Wires coming down from the conduits pass close to the live ends of two bars. Your cover keeps them off. It fits on a rigid moulded support; take the middle of that support's rim as datum.

The rim measures 160 x 22 mm. A shield stands on it from y = -11 to -8.5. Behind the shield, pockets with live screw heads are open at the top; they are 17 mm wide along y, and the outer ones run from x = ±27.9 to ±77.5. The support is 20 mm deep and tapers to x = ±79.8 at its underside, below which 6 mm are free. The bars, 6 mm thick, lie in that space and end at y = 10, or 10.5 when hot. Feet of the support stand there on both sides of each bar, from y = -9.5 to 9.5 and out to x = ±73.9, and shut the bars off from the sides. An insulating floor lies at z = -26.

Earthed brackets stand at x = ±93.5, and the metal front is 50 mm above the rim. There is no load but a brush from wires. Dry rooms, 4,000 a year.

A lid alone would shut the pockets but leave the bars' ends bare, so this cover is a lid with an apron. It is moulded in flame-retardant polycarbonate, which bends further than a glass-filled plastic and so suits snap legs.

The 2 mm lid begins 0.2 mm behind the shield. The apron hangs 25.5 mm, in front of all but the lowest 0.5 mm of the bars' ends, and stops 0.5 mm above the floor, so that the lid and not the apron finds its seat. It stands 1 mm off the support, which keeps the radius at its root clear of the rim. Its ends return round the support's corners.

A leg at each end, 10 mm wide and 1.5 mm thick, hooks under the support with a 0.8 mm barb. The taper makes it bend 1 mm on the way: 1.5 x 1.5 x 1 / 20.35² = 0.5% strain. Windows in the lid let the mould form the barbs without slides.

Two ribs, 4 mm deep, enter the outer pockets with 0.2 mm of play and locate the cover along y.

CAD program (OpenSCAD, mm):

```openscad
// End barrier. Shuts off the end support's pockets and the bars' ends; its legs snap under that support's floor. z = 0 is its lid's underside.

$fn = 96;
eps = 0.01;

SIDES = [-1, 1];
WALL = 2.5;
DRAFT = 0.6;
POCKET_R = 1;
LID_T = 2;
// legs of the snap-on lids
SNAP_T = 1.5;
SNAP_W = 10;
SNAP_PLAY = 0.2;
SNAP_TIP = 3.5;
SNAP_NOSE = 1;
BARB = 0.8;
LEDGE_PLAY = 0.35;
BARB_WINDOW = [3, SNAP_W + 1.5];
BUS_T = 6;
SUPPORT_W = 160;
SUPPORT_L = 22;
SUPPORT_H = 20;
POCKET_X = 27;
END_BARRIER_W = SUPPORT_W + 2 * (POCKET_R + WALL);
// of the end barrier
APRON_RETURN = 3;
APRON_GAP = 0.5;
LOCATOR_H = 4;
END_SNAP_X = SUPPORT_W / 2 - SUPPORT_H * tan(DRAFT);
END_SNAP_L = SUPPORT_H + LEDGE_PLAY;

x = END_BARRIER_W / 2;
y = SUPPORT_L / 2 + POCKET_R;
deep = SUPPORT_H + BUS_T - APRON_GAP;

function span(size, middle = 0) = [middle - size / 2, middle + size / 2];

// A wall, pad or pocket between two x and two y, which rises from z (or hangs, if high is negative) with draft.
module block(xs, ys, z, high, draft = 0) {
    wide = xs[1] - xs[0];
    long = ys[1] - ys[0];
    lean = abs(high) * tan(draft);
    translate([(xs[0] + xs[1]) / 2, (ys[0] + ys[1]) / 2, z])
        mirror([0, 0, high < 0 ? 1 : 0])
            linear_extrude(height = abs(high), scale = [1 - 2 * lean / wide, 1 - 2 * lean / long])
                square([wide, long], center = true);
}

// A ball with a point at each pole, so that it reaches its full height.
module ball(r) {
    rotate_extrude()
        polygon([for (i = [0 : $fn / 2]) r * [cos(i * 360 / $fn - 90), sin(i * 360 / $fn - 90)]]);
}

// A pocket that rises from z, with all its edges rounded, but for those of its mouth. It runs on below z by 2 r.
module rounded_block(xs, ys, z, high, r, draft = DRAFT) {
    hull()
        for (h = [-r, high - r]) {
            inset = h * tan(draft) + r / cos(draft);
            for (px = [xs[0] + inset, xs[1] - inset], py = [ys[0] + inset, ys[1] - inset])
                translate([px, py, z + h])
                    ball(r);
        }
}

// The lid's section between two sides, with its upper corners rounded.
module lid_profile(sides) {
    hull() {
        translate([sides[0], 0])
            square([sides[1] - sides[0], LID_T - POCKET_R]);
        for (px = [sides[0] + POCKET_R, sides[1] - POCKET_R])
            translate([px, LID_T - POCKET_R])
                circle(POCKET_R);
    }
}

module lid() {
    intersection() {
        rotate([90, 0, 0])
            linear_extrude(height = 4 * y, center = true)
                lid_profile(span(2 * x));
        rotate([90, 0, 90])
            linear_extrude(height = 2 * x + 2, center = true)
                lid_profile([WALL + SNAP_PLAY - SUPPORT_L / 2, y + WALL]);
    }
}

// Hangs from a lid at z = 0. Its barb points to -x, and catches an edge at x = 0, so far below.
module snap_leg(long) {
    lean = long * tan(DRAFT);
    back = SNAP_PLAY + SNAP_T;
    tip = back - SNAP_TIP * tan(DRAFT);
    intersection() {
        rotate([90, 0, 0])
            linear_extrude(height = 2 * SNAP_W, center = true)
                polygon([
                    [SNAP_PLAY + lean, 0],
                    [SNAP_PLAY, -long],
                    [-BARB, -long],
                    [-BARB, -long - BARB],
                    [tip - SNAP_NOSE, -long - SNAP_TIP],
                    [tip, -long - SNAP_TIP],
                    [back + lean, 0]
                ]);
        block(span(4 * SNAP_T), span(SNAP_W), 0, -long - SNAP_TIP - eps, DRAFT);
    }
}

// The way through the lid by which the top of a snap leg's barb is moulded.
module barb_window(long) {
    high = long + LID_T + eps;
    block([-BARB_WINDOW[0], SNAP_PLAY + high * tan(DRAFT)], span(BARB_WINDOW[1]), LID_T + eps, -high, DRAFT);
}

module at_end_barrier_legs() {
    for (side = SIDES)
        translate([side * END_SNAP_X, 0, 0])
            rotate([0, 0, 90 - side * 90])
                children();
}

union() {
    difference() {
        union() {
            lid();
            // Apron, whose ends return round the support's corners; the radius at its root lies clear of the support's rim
            block(span(2 * x), [y - APRON_RETURN, y + WALL], 0, -deep, DRAFT);
        }
        rounded_block(span(2 * (x - WALL + deep * tan(DRAFT))), [-y, y + deep * tan(DRAFT)], -deep, deep, POCKET_R);
        at_end_barrier_legs() barb_window(END_SNAP_L);
    }
    at_end_barrier_legs() snap_leg(END_SNAP_L);
    // Ribs that locate it in the outer pockets
    for (side = SIDES)
        block(span(SNAP_T, side * (POCKET_X + 2 * WALL)), span(SUPPORT_L - 2 * WALL - 2 * SNAP_PLAY), 0, -LOCATOR_H, DRAFT);
}
```
